At the end of the right arm of a hand-led pair, one part carries the handle and the finger lever's servo. Datum: the last wrist axis, front to back along y (back positive); z is up.

- Wrist servo: discs 19.2 mm across, faces at y = ±18.5, four M3 threads each on a 14 mm circle.
- Lever servo: shaft left to right at z = -66, horn outward, tail up to z = -30.9. Case 32 mm wide, 24.7 mm deep; on the horn's face and the opposite one a pad, 12 mm wide, stands 1.5 mm proud up to 33 mm above the shaft. M2 pilots 10.25 mm to each side, 29 mm above the shaft on the horn's face, 32.8 mm on the other.
- A sleeve, 40.8 x 25.5 mm inside, slides up over that seat and stops at z = -25.
- The handle is a hollow print. Its axis starts at y = 24, z = -19.5 and rises 14° to the back. From 8 to 28 mm along, its neck is at least 37 mm wide and 13 mm high.
- Load: 100 N down, 75 mm along the handle.
- 100 a year, indoors.

The handle's root decides this part. A tenon of 30 x 8 mm fits inside the neck and reaches 30 mm into it. Its bending stress is 100 x 76 / (30 x 8² / 6) = 24 MPa, the highest that the load causes here. PLA bears that along its layers but not safely across them. So the part is filament printed upright, which lays the layers within 14° of the tenon. Tenon, disc and cheeks are filled solid: the sums here count their full sections, and a sparse infill would bear little. A 2.3 mm hole through the tenon takes the handle's screw.

The tenon grows from a disc of 26 mm radius with an 8 mm floor. Two 6.5 mm cheeks rise from it to the wrist discs. The load behind them puts 100 x (97 + 18.5) / 37 = 312 N on the rear one, about 2 MPa across the layers on 23 x 6.5 mm. The disc pulls at the cheek's inner face, 3.25 mm from its middle, and this bending adds 312 x 3.25 / (23 x 6.5² / 6) = 6.3 MPa. PLA bears the sum, about 8 MPa, across its layers.

Below the disc, two prongs hold the lever servo. Their screw holes follow the case, 29 mm up on the horn's side and 32.8 mm on the other, and this makes the part right-handed.

CAD program (CadQuery, mm):

```python
"""Hand carrier right."""

import math
import cadquery as cq

HAND_LENGTH = 66
SERVO_NOSE = 10.1
SERVO_TAIL = 35.1
SERVO_FACE = 16
PAD_W = 12
PAD_H = 1.5
PAD_END = 33
CASE_HOLE_Y = 10.25
CASE_HOLE_FRONT = 29
CASE_HOLE_REAR = 32.8
DISC_D = 19.2
DISC_FACE = 18.5
DISC_PCD = 14
FIT = 0.2
LEAD_IN = 0.6
RIB_FOOT, RIB_CREST, RIB_L, RIB_RAMP = 1.6, 0.8, 11, 2  # crush ribs bridge the FIT under the case screws, and give where a print is tight
FORK_PLAY = 0.4  # a fork is so much wider than the discs; its screws then draw the idler out along its pivot
PILOT_D, SEAT_H, SEAT_W, SEAT_HALF = DISC_D + FIT, 0.7, 2, 35  # the hollow in which a disc lands, and its rim
M3_CLEAR, M3_HEAD, M3_FLOOR = 3.4, 5.9, 3.5
M2_CLEAR = 2.4
GROOVE_W, GROOVE_DEPTH, GROOVE_DRAFT = 6, 1.4, 35  # lets a cheek pass the domed 5.6 head of the horn's centre screw
CHEEK_R = 11.5
CHEEK_EDGE = 1.4
LINK_W, PRONG_OUT, PRONG_TIP, PRONG_BEVEL = 25, 20.2, 17.7, 4  # the two prongs that hold a servo
SLEEVE_W = 32.6
SLEEVE_SEAT = 21.8
HAND_SLEEVE = (15, 41)
HAND_CHEEK_T, HAND_DISC_R, HAND_DISC_TOP = 6.5, 26, 17
HAND_RIM_W, HAND_RIM_H = 2, 1.2
HANDLE_ROOT, HANDLE_RISE = (0, 24, -19.5), 14
TENON, TENON_ROOT, TENON_SCREW = (30, 8, 30), 6, 20
DISC_HOLE = DISC_PCD / math.sqrt(2)  # side of the square of horn holes
CHEEK_FACE = DISC_FACE + FORK_PLAY / 2


def frame(origin, x, z):
    return cq.Location(cq.Plane(origin, x, z))


J8_SERVO = frame((0, 0, -HAND_LENGTH), (0, 0, 1), (-1, 0, 0))
HANDLE_AT = cq.Location(HANDLE_ROOT, (1, 0, 0), HANDLE_RISE) * frame((0, 0, 0), (-1, 0, 0), (0, 1, 0))
DISC_FACES = [frame((0, s * CHEEK_FACE, 0), (-s, 0, 0), (0, s, 0)) for s in (-1, 1)]
CASE_SCREWS = [frame((x, y, s * SLEEVE_SEAT), (1, 0, 0), (0, 0, s))
               for s, x in ((1, CASE_HOLE_FRONT), (-1, CASE_HOLE_REAR)) for y in (-CASE_HOLE_Y, CASE_HOLE_Y)]


def disc_seat():
    """A curved shoulder on a cheek's inner face, z = 0: the fork slides on until the disc lies in it."""
    r = PILOT_D / 2
    return (
        cq.Workplane("XZ")
        .polyline([(r, 0), (r, -SEAT_H), (r + SEAT_W - SEAT_H, -SEAT_H), (r + SEAT_W, 0)])
        .close()
        .revolve(2 * SEAT_HALF, (0, 0), (0, 1))
        .rotate((0, 0, 0), (0, 0, 1), -90 - SEAT_HALF)
    )


def cheek(radius, drop, thick):
    """A round-ended cheek on a disc at z = 0, reaching down y to its fork."""
    groove = (
        cq.Workplane("XY")
        .center(0, radius / 2)
        .slot2D(radius + GROOVE_W, GROOVE_W, 90)
        .extrude(GROOVE_DEPTH, taper=GROOVE_DRAFT)
    )
    return (
        cq.Workplane("XY")
        .moveTo(-radius, -drop)
        .lineTo(radius, -drop)
        .lineTo(radius, 0)
        .threePointArc((0, radius), (-radius, 0))
        .close()
        .extrude(thick)
        .faces(">Z").edges("not <Y").fillet(CHEEK_EDGE)
        .faces("<Z").edges("not <Y").chamfer(LEAD_IN)
        .faces(">Z").workplane(origin=(0, 0, 0))
        .rect(DISC_HOLE, DISC_HOLE, forConstruction=True)
        .vertices()
        .cboreHole(M3_CLEAR, M3_HEAD, thick - M3_FLOOR)
        .cut(groove)
        .union(disc_seat())
    )


def servo_room():
    """What a servo sweeps as it slides in tail first."""
    nose = cq.Workplane("XY", origin=(-SERVO_NOSE, 0, 0))
    case = nose.box(SERVO_NOSE + SERVO_TAIL + FIT, 2 * SLEEVE_W, 2 * (SERVO_FACE + FIT), centered=(False, True, True))
    pads = nose.box(SERVO_NOSE + PAD_END + 1, PAD_W + 4 * FIT, 2 * (SERVO_FACE + PAD_H + 2 * FIT),
                    centered=(False, True, True), combine=False)
    return case.union(pads)


def crush_rib(crest):
    """A rib along x through a case screw, from a wall FIT beyond the crest; both ends are ramps."""
    return (
        cq.Workplane("XY", origin=(0, 0, crest + FIT - SLEEVE_SEAT))
        .rect(RIB_L + 2 * RIB_RAMP, RIB_FOOT)
        .workplane(offset=-FIT)
        .rect(RIB_L, RIB_CREST)
        .loft(ruled=True)
    )


def prongs(sleeve):
    """The seat of a servo: a floor behind its tail and a prong on each face, over which the sleeve slides."""
    start, end = max(sleeve[0], PRONG_TIP), sleeve[1]
    mouth = SERVO_FACE + FIT
    lead_in = (  # lead-in for the servo's tail
        cq.Workplane("XZ")
        .polyline([(start, -mouth - LEAD_IN), (start + 3 * LEAD_IN, -mouth),
                   (start + 3 * LEAD_IN, mouth), (start, mouth + LEAD_IN)])
        .close()
        .extrude(LINK_W, both=True)
    )
    seat = (
        cq.Workplane("XY", origin=(start, 0, 0))
        .box(end - start, LINK_W, 2 * PRONG_OUT, centered=(False, True, True))
        .edges("|Z and <X").chamfer(PRONG_BEVEL)
        .edges("|Y and <X").chamfer(LEAD_IN)
        .cut(servo_room())
        .cut(lead_in)
    )
    rib = crush_rib(SERVO_FACE).val()
    screw = cq.Workplane("XY").circle(M2_CLEAR / 2).extrude(SERVO_FACE - SLEEVE_SEAT).val()
    for at in CASE_SCREWS:
        seat = seat.union(rib.moved(at))
    for at in CASE_SCREWS:
        seat = seat.cut(screw.moved(at))
    return seat


def handle_tenon():
    """Tenon for the handle, along z, with its screw hole."""
    screw = cq.Workplane("XZ").center(0, TENON_SCREW).circle(2.3 / 2).extrude(TENON[1], both=True)
    return (
        cq.Workplane("XY", origin=(0, 0, -TENON_ROOT))
        .rect(*TENON[:2])
        .extrude(TENON[2] + TENON_ROOT)
        .faces(">Z").edges().chamfer(1)
        .cut(screw)
    )


def make_hand_carrier():
    shoulder = HAND_LENGTH - HAND_SLEEVE[1]
    carrier = (
        cq.Workplane("XY", origin=(0, 0, -shoulder))
        .circle(HAND_DISC_R)
        .extrude(shoulder - HAND_DISC_TOP + HAND_RIM_H)
        .edges("%CIRCLE").chamfer(0.8)
        .faces(">Z").workplane(origin=(0, 0, 0))
        .circle(HAND_DISC_R - HAND_RIM_W)
        .cutBlind(-HAND_RIM_H)
    )
    side = cheek(CHEEK_R, HAND_DISC_TOP + 1, HAND_CHEEK_T).val()
    for face in DISC_FACES:
        carrier = carrier.union(side.moved(face))
    carrier = carrier.union(handle_tenon().val().moved(HANDLE_AT))
    return carrier.union(prongs(HAND_SLEEVE).val().moved(J8_SERVO))


result = make_hand_carrier()
```
